A racing quadcopter hits gates and concrete with its motor ends. Each needs a soft shoe, 12,000 a year in all, that goes on and comes off by hand without screws.

The arm's end, from the motor axis, in mm:
- 4 thick, 24 wide, ending 12.4 beyond the axis, with its two outer corners cut off at 45° by 5.7. Shoulders start 6.3 behind the axis and slope out to 26.4 wide at 7.3 behind it.
- Grooves 1.5 high and 0.9 deep, about 9 long, run at mid-thickness in the end and both sides, centred on the axis.
- Four M3 motor screws enter from below on the diagonals, 8 to 9.5 from the axis. Their heads are 5.7 across and 1.65 high, and must bear on the arm and stay off the ground.
- The 28 mm motor overhangs the arm and must rest on it alone.
- A 6.5 hole on the axis makes room for the end of the motor's shaft. The shoe must leave it open.

Soft, tough and 12,000 a year: that is moulded TPU. The shoe wraps three sides of the arm's end and covers its underside. Its walls are about 2 mm thick and 0.2 mm tight on the arm, and rise 3.6 mm beside the 4 mm arm. That 0.4 mm keeps the motor off them: with a sheet 0.2 mm thin and walls moulded 0.1 mm tall, they are still 0.1 mm below the arm's top. Walls of 3.9 mm would then stand 0.2 mm above it, and the motor would land on them.

Three barbs, 0.6 mm long, hold it in the grooves. They are ramped above, so the arm presses in, and square below, so it stays. Peeling a wall back frees it.

Slots 6 mm wide let the screw heads through the floor onto the arm. The arm's underside sits 2.6 mm above the sole, which keeps the 1.65 mm heads 0.95 mm above the sole.

The barbs' square undersides would be undercuts. A small window in the floor beneath each lets the mould reach them from below, so it opens in a straight pull. The outer walls have 1 degree of draft.

The model, in build123d:

```python
"""Bumper. A soft shoe: the pad is pressed in from above until three barbs snap into its grooves. No screw clamps it."""

import math
from build123d import *

ARM_T = 4
M3_HEAD = 5.7
PAD_W, PAD_END, PAD_CHAMFER, PAD_R = 24, 12.4, 5.7, 2
CUTTER_ROOM = 1.25  # inside radius at the foot of the arm's shoulders; the ends of the walls follow it
MOTOR_CROSS = (16, 19)  # standard base of 22xx and 23xx motors, 4 x M3
PAD_FLATS = [Location((0, -PAD_W / 2), -90), Location((PAD_END, 0), 0), Location((0, PAD_W / 2), 90)]  # x points out of the pad
CATCH_W = 1.5
BUMPER_WALL, BUMPER_H, BUMPER_EDGE = 1.9, 6.2, 0.7  # the walls stay below the top of the thinnest arm, clear of the motor
BUMPER_FLOOR = 2.6  # level of the pad's underside
BUMPER_SKIRT = 0.8  # below the floor
DRAFT = 1
BUMPER_GRIP = 0.2  # each wall is drawn this far into the pad
BUMPER_END, BUMPER_LIP, LIP_ANGLE = -6.8, -5.9, 130  # the walls end just short of the arm's shoulders
BUMPER_LEAD = 0.6  # chamfer inside the walls' top edge
BARB, BARB_L, BARB_LAND, BARB_PLAY = 0.6, 6.4, 0.3, 0.1  # square below, ramped above
BARB_LOW, BARB_TOP = (BUMPER_FLOOR + ARM_T / 2 + way * (CATCH_W / 2 - BARB_PLAY) for way in (-1, 1))
BARB_WINDOW, SHUT_OFF = 1, 4  # width and taper of the window in the floor through which the mould forms a barb's square face
BUMPER_HOLE = 7.2
BUMPER_SLOT_W = M3_HEAD + 0.3  # the heads of the motor screws (ISO 7380 M3) pass through the floor and bear on the arm itself


def polar(centre, radius, angle):
    return centre[0] + radius * math.cos(math.radians(angle)), centre[1] + radius * math.sin(math.radians(angle))


def across(corners):
    """The same corners on the other side of an arm."""
    return [(x, -y, *rest) for x, y, *rest in reversed(corners)]


def spots(corners):
    return [c[:2] for c in corners]


def outline(corners):
    """A closed outline of straight edges and rounded corners."""
    with BuildSketch() as sketch:
        Polygon(*spots(corners), align=None)
        for x, y, radius in (c for c in corners if len(c) == 3):
            fillet(sketch.vertices().sort_by_distance((x, y, 0))[0], radius)
    return sketch.sketch


def pad_corners(grow=0.0, radius=PAD_R):
    """The two corners on one side of the motor pad's end."""
    side, end, chamfer_leg = PAD_W / 2 + grow, PAD_END + grow, PAD_CHAMFER + grow * (2 - math.sqrt(2))
    return [(end - chamfer_leg, side, radius), (end, side - chamfer_leg, radius)]


def motor_slots(width):
    with BuildSketch() as slots:
        with PolarLocations(sum(MOTOR_CROSS) / 4, 4, start_angle=45):
            SlotCenterToCenter((MOTOR_CROSS[1] - MOTOR_CROSS[0]) / 2, width)
    return slots.sketch


def flared(shape, z, size):
    """What a 45 degree chamfer takes off round the mouth of a recess that opens upward at z."""
    mouth = Face(shape.wire().offset_2d(size))
    return Solid.extrude_taper(Pos(Z=z) * (mouth if mouth.normal_at().Z < 0 else -mouth), (0, 0, -size), 45)


def barb_windows():
    """The room under the barbs, down to the sole: flush with the wall, tapered on the other three sides."""
    with BuildPart() as window:
        Box(BARB_WINDOW, BARB_L, BARB_LOW, align=(Align.MAX, Align.CENTER, Align.MIN))
        draft(window.faces().filter_by(Axis.Z, reverse=True).sort_by(Axis.X)[:-1], Plane.XY.offset(BARB_LOW), SHUT_OFF)
    return [flat * Pos(-BUMPER_GRIP, 0) * window.part for flat in PAD_FLATS]


side = [(BUMPER_END, PAD_W / 2 + BUMPER_WALL, 1.2), *pad_corners(BUMPER_WALL, PAD_R + BUMPER_WALL)]
lips = (BUMPER_LIP, PAD_W / 2 - BUMPER_GRIP, CUTTER_ROOM)
mouth = [(-PAD_W, PAD_W), polar(lips, PAD_W / 2, LIP_ANGLE), lips, *pad_corners(-BUMPER_GRIP)]
plan, pocket, slots = Pos(Z=BUMPER_SKIRT) * outline(across(side)[::-1] + side[::-1]), outline(mouth + across(mouth)), motor_slots(BUMPER_SLOT_W)
wall, tip, windows = -BUMPER_GRIP, -BUMPER_GRIP - BARB, barb_windows()
with BuildPart() as bumper:
    extrude(plan, BUMPER_H - BUMPER_SKIRT, dir=(0, 0, 1), taper=DRAFT)
    extrude(plan, BUMPER_SKIRT, dir=(0, 0, -1))
    fillet(bumper.edges().group_by(Axis.Z)[0] + bumper.edges().group_by(Axis.Z)[-1], BUMPER_EDGE)
    extrude(Pos(Z=BUMPER_FLOOR) * pocket, BUMPER_H, dir=(0, 0, 1), mode=Mode.SUBTRACT)
    extrude(pocket, BUMPER_SKIRT, dir=(0, 0, 1), mode=Mode.SUBTRACT)
    add(flared(pocket, BUMPER_H, BUMPER_LEAD), mode=Mode.SUBTRACT)
    with BuildSketch(*[Plane(flat * Plane.XZ.location) for flat in PAD_FLATS]):
        Polygon((wall, BARB_LOW), (wall, BARB_TOP), (tip, BARB_LOW + BARB_LAND), (tip, BARB_LOW), align=None)
    extrude(amount=BARB_L / 2, both=True)
    add(windows, mode=Mode.SUBTRACT)
    extrude(slots, BUMPER_FLOOR, mode=Mode.SUBTRACT)
    Hole(BUMPER_HOLE / 2)

result = bumper.part
```
